In a cable terminal, a clamp screw turns against a copper bar with 5.8 kN. This part lies between them, and also holds the bar down by a second screw from behind.

Positions run from that second screw's axis, with y toward the cable:

- the bar is 30 × 5 mm and runs from y = −23 to 45;
- the second screw is M5, passes through the bar from below and is tightened to 2 N·m; nobody can hold a nut on it;
- the clamp screw stands at y = 29 on a turning foot, 15 mm across and 1.5 mm thick;
- a box frame, 31 mm wide inside, surrounds bar and part from y = 14 to 44; wide open, its roof is 5.5 mm above the bar and rests on the foot;
- plastic nibs, 30.8 mm apart at the bar's top, stand beside the bar at y = 0 to 13;
- the contact's arms, 36 mm apart, stand at y below −3.

Yearly need: 120,000.

The roof's height less the screw's foot leaves 4 mm, and that is the thickness. It gives an M5 thread five turns, enough for the 2 kN that 2 N·m produces, so the plate is its own nut.

Mild steel S235 takes the rubbing of the turning foot, which would otherwise score the copper. Under the foot the pressure is 5,800 / 177 = 33 MPa.

The plate is 30 mm wide, like the bar, and sits between the nibs with 0.4 mm a side, so it cannot turn with either screw. It runs 52 mm, from y = −8 to 44. That puts metal on both sides of the M5 hole and supports the bar through the whole length of the box. It is blanked with 3 mm corner radii, then drilled, tapped and zinc-plated.

The part in CadQuery (millimetres):

```python
"""Pressure plate. The second screw's axis, from which the brief counts y, is at y = 72 here; z = 0 is the face on the bar."""

import cadquery as cq

TAIL_HALF = 15
BOLT_Y = 72
STEEL = 4
PLATE_Y = (64, 116)
PLATE_R = 3
BOLT_M = 5

# takes the clamp screw's tip and is the contact screw's nut
plate = (
    cq.Workplane("XY", origin=(0, sum(PLATE_Y) / 2, 0))
    .rect(2 * TAIL_HALF, PLATE_Y[1] - PLATE_Y[0])
    .extrude(STEEL)
    .edges("|Z")
    .fillet(PLATE_R)
    .cut(cq.Workplane("XY").center(0, BOLT_Y).circle(BOLT_M / 2).extrude(STEEL))
)

result = plate
```
